- Presses the root of a 2 mm vacuum fork into its holder, evenly enough to seal an O-ring under the fork at (6, 16.5).
- Datum: middle of the fork's rear edge, x forward; the fork's upper face is z = 0.
- Holder: a pocket open to the front, 43 long and 56.2 wide, rear corners of 3.6 mm radius, walls up to z = 10. M3 threads below the fork at x = 10 and 38, y = ±24.
- Two 3 mm dowels stand 2 mm out of the fork, at (24, -24) and (27, 24).
- Sensor wires, 1.2 mm thick, start on the fork at (32, 0) and leave through a 3.4 mm slot in the holder's side at x = 4, on the -Y side.
- Nothing may stand above the holder; the hand turns over at 360°/s.
- 300 a year, plus removal at each fork change.

To press evenly between its screws, this part fills the pocket: a solid plate of 6061-T6, 43 x 56 and 9 thick. It ends 1 mm below the holder's edge, and its four M3 screws are countersunk, so nothing stands out when the hand turns.

The underside is milled first. A groove 3.4 wide and 2.6 deep takes the wires along the middle, round a slanted corner and out at the side slot, so they are never pinched. Two blind holes, 3.2 across and 3 deep, clear the dowels, which locate the fork and not this plate.

The rear corners have a 3.5 mm radius to match the pocket. Only the four screw holes go right through the plate, as no other screw, pin, wire or tube of the hand needs a way through it.

CAD program (build123d, mm):

```python
"""Clamp plate. X counts from 168 mm behind the fork's rear edge; Y and Z are the brief's, with the plate's underside at Z = 0."""

from build123d import *

def grid(firsts, seconds):
    return [(a, b) for a in firsts for b in seconds]


def both(*values):
    return [side * value for value in values for side in (-1, 1)]


CLEARANCE = {3: 3.4, 4: 4.5, 5: 5.5, 6: 6.6, 8: 9}  # ISO 273, medium
SUNK_HEAD = {3: 5.5, 5: 11.2}  # ISO 7046 M3, ISO 10642 M5
LEAD_IN = 0.5
HOLDER_FRONT = 211
HOLDER_HALF = 34
ROOT_X = 168
NECK_HALF = 28
CLAMP_T = 9
CLAMP_SCREWS = grid((178, 206), both(24))
FORK_DOWELS = [(192, -24), (195, 24)]  # staggered, so that the fork fits only one way up
LEAD_SLOT_X, LEAD_SLOT_W, LEAD_SLOT_H = 172, 3.4, 2.6
FORK_CORNER = 3.5
FRAME = Location()
WAY = {"+X": (1, 0, 0), "-X": (-1, 0, 0), "+Y": (0, 1, 0), "-Y": (0, -1, 0), "+Z": (0, 0, 1), "-Z": (0, 0, -1)}
HANGING = (Align.CENTER, Align.CENTER, Align.MAX)


def facing(way, level, points, frame=FRAME):
    """Places on the face that looks that way and lies at that level; points give the other two coordinates."""
    axis = "XYZ".index(way[1])
    return [frame * Plane((*point[:axis], level, *point[axis:]), z_dir=WAY[way]).location for point in points]


def drill(places, diameter, depth):
    with Locations(*places):
        Cylinder(diameter / 2, depth, align=HANGING, mode=Mode.SUBTRACT)


def bore(places, diameter, depth, lead=LEAD_IN):
    """A seat or dowel hole with its lead-in."""
    drill(places, diameter, depth)
    with Locations(*places):
        Cone(diameter / 2, diameter / 2 + lead, lead, align=HANGING, mode=Mode.SUBTRACT)


def countersink(places, depth, size=3, sunk=0):
    bore(places, CLEARANCE[size], depth, (SUNK_HEAD[size] - CLEARANCE[size]) / 2 + sunk)


def oblong(left, right, low, high):
    return [(left, low), (right, low), (right, high), (left, high)]


def track(points, width, z=0):
    """A band of that width along the points, with round ends and corners."""
    with BuildSketch(Plane.XY.offset(z)) as sketch:
        for a, b in zip(points, points[1:]):
            SlotCenterPoint(((a[0] + b[0]) / 2, (a[1] + b[1]) / 2), b, width)
    return sketch.sketch


def root_outline(play, front, z):
    with BuildSketch(Plane.XY.offset(z)) as outline:
        Polygon(*oblong(ROOT_X - play, front, -NECK_HALF - play, NECK_HALF + play), align=None)
        fillet(outline.vertices().group_by(Axis.X)[0], FORK_CORNER + play)
    return outline.sketch


with BuildPart() as plate:
    extrude(root_outline(0, HOLDER_FRONT, 0), CLAMP_T)
    extrude(track([(HOLDER_FRONT - 6, 0), (LEAD_SLOT_X + 6, 0), (LEAD_SLOT_X, -6), (LEAD_SLOT_X, -HOLDER_HALF)], LEAD_SLOT_W), LEAD_SLOT_H, mode=Mode.SUBTRACT)
    countersink(facing("+Z", CLAMP_T, CLAMP_SCREWS), CLAMP_T)
    drill(facing("-Z", 0, FORK_DOWELS), 3.2, 3)

result = plate.part
```
